- Lower of two hub plates on an eight-rotor drone. It joins arms, legs and battery holder.
- Datum: hub centre, x toward the tail.
- Arms at 22.5 degrees and every 45 on. Each clamp stands on top, with M6 screws 142 and 228 mm out along the arm, 26.5 mm either side of it.
- Legs below at (±173, ±142): four M5 screws each, on an 18 mm square, from above.
- Posts on top at radius 235.5 mm, on the axes: M4.
- Below, with no access for nuts: battery holder, M4 at x ±107, y -160, -30, 100; radar bracket, M4 at (-196, -86) and (-174, -86).
- Circuit board above, with the battery 10 mm below the plate: M3 at radius 87 mm, on the diagonals.
- Lead bundles pass at (0, 200), (150, 0), (-185, 0), (±131, 131), in 24 mm grommets.
- Canopy inside: 245 mm from centre to its sides between the arms, 249 mm at the arms.
- Each arm pulls outward with 5.4 kN; each leg pushes up with about 350 N in a hard landing, as the tank rests on the legs lower down.
- 120 a year, outdoors.

The arms set the material: 5.4 kN shared by four M6 screws is 1.35 kN a hole. In 4 mm plate that is 1,350 / (6 × 4) = 56 MPa of bearing, which 7075-T6 carries easily.

The plate is cut flat in one pass and anodised. Holes for the clamps, posts and legs are plain clearance holes, because those pieces carry the threads. The battery holder, bracket and board have no room for nuts, so their twelve holes are tapped in a jig; 4 mm gives M4 more than five turns.

The outline has sixteen sides, 241.5 mm from the centre between the arms and 244 mm at them. That leaves at least 3 mm to the canopy, yet keeps metal outside the post holes. Five 24 mm holes take the grommets, so no lead touches a cut edge.

The part in CadQuery (millimetres):

```python
"""Bottom plate."""

import math
import cadquery as cq

ARMS = 8
ARM_Z = 755
CLEAR = {3: 3.4, 4: 4.5, 5: 5.5, 6: 6.6}    # clearance holes
PLATE_T, PLATE_GAP, PLATE_FLAT, PLATE_ARM_FLAT = 4, 52, 241.5, 244
PLATE_UNDER = ARM_Z - PLATE_GAP / 2 - PLATE_T
CLAMP_RS = (142, 228)
CLAMP_BOLT_Y = 26.5
POST_R = 235.5
LEAD_HOLE_D = 24
DROP_R = 185
PACK_HOLES = ((0, 200), (150, 0))           # pack leads up through the bottom plate
FRONT_DROP, METER_DROP, PUMP_DROP = 180, 45, 135    # where the other leads go down
BOARD_SCREW_R = 87
SKID_Y = 345
SKID_Z = 17
LEG_X = 173
LEAN = 16
LEG_END = 715
SOCKET_SCREW = 9
SIN, COS = math.sin(math.radians(LEAN)), math.cos(math.radians(LEAN))
SOCKET_TOP = (PLATE_UNDER - SKID_Z) / COS - LEG_END
SOCKET_Y = SKID_Y - (LEG_END + SOCKET_TOP) * SIN
BAY_SCREWS = [(x, y) for x in (-107, 107) for y in (-160, -30, 100)]
BRACKET_SCREWS = [(-196, -86), (-174, -86)]


def polar(r, angle):
    return r * math.cos(math.radians(angle)), r * math.sin(math.radians(angle))


def arm_angle(k):
    return (k + 0.5) * 360 / ARMS


def sixteen_sides(flat, arm_flat, thickness):
    """The hub's outline: a short side at each arm and a long one between them."""
    across_corners = 2 / math.cos(math.pi / ARMS)
    between = cq.Workplane("XY").polygon(ARMS, flat * across_corners).extrude(thickness)
    at_arms = cq.Workplane("XY").polygon(ARMS, arm_flat * across_corners).extrude(thickness)
    return between.rotate((0, 0, 0), (0, 0, 1), arm_angle(0)).intersect(at_arms)


def turn_point(point, angle):
    (c, s), (x, y) = polar(1, angle), point
    return x * c - y * s, x * s + y * c


ROOT_BOLTS = [turn_point((r, y), arm_angle(k)) for k in range(ARMS) for r in CLAMP_RS for y in (-CLAMP_BOLT_Y, CLAMP_BOLT_Y)]
POSTS = [polar(POST_R, 90 * k) for k in range(4)]
SOCKETS = [(sx * LEG_X, sy * SOCKET_Y) for sx in (-1, 1) for sy in (-1, 1)]
SOCKET_SCREWS = [(x + dx, y + dy) for x, y in SOCKETS for dx in (-SOCKET_SCREW, SOCKET_SCREW) for dy in (-SOCKET_SCREW, SOCKET_SCREW)]
BOARD_SCREWS = [polar(BOARD_SCREW_R, 45 + 90 * k) for k in range(4)]
TOP_HOLES = [polar(DROP_R, angle) for angle in (FRONT_DROP, METER_DROP)]
BOTTOM_HOLES = [*PACK_HOLES, *TOP_HOLES, polar(DROP_R, PUMP_DROP)]

plate = sixteen_sides(PLATE_FLAT, PLATE_ARM_FLAT, PLATE_T)
for places, d in (
    (ROOT_BOLTS, CLEAR[6]),
    (POSTS, CLEAR[4]),
    (BOTTOM_HOLES, LEAD_HOLE_D),
    (SOCKET_SCREWS, CLEAR[5]),
    (BOARD_SCREWS, 3),
    (BAY_SCREWS + BRACKET_SCREWS, 4),
):
    plate = plate.cut(cq.Workplane("XY").pushPoints(places).circle(d / 2).extrude(PLATE_T))

result = plate
```
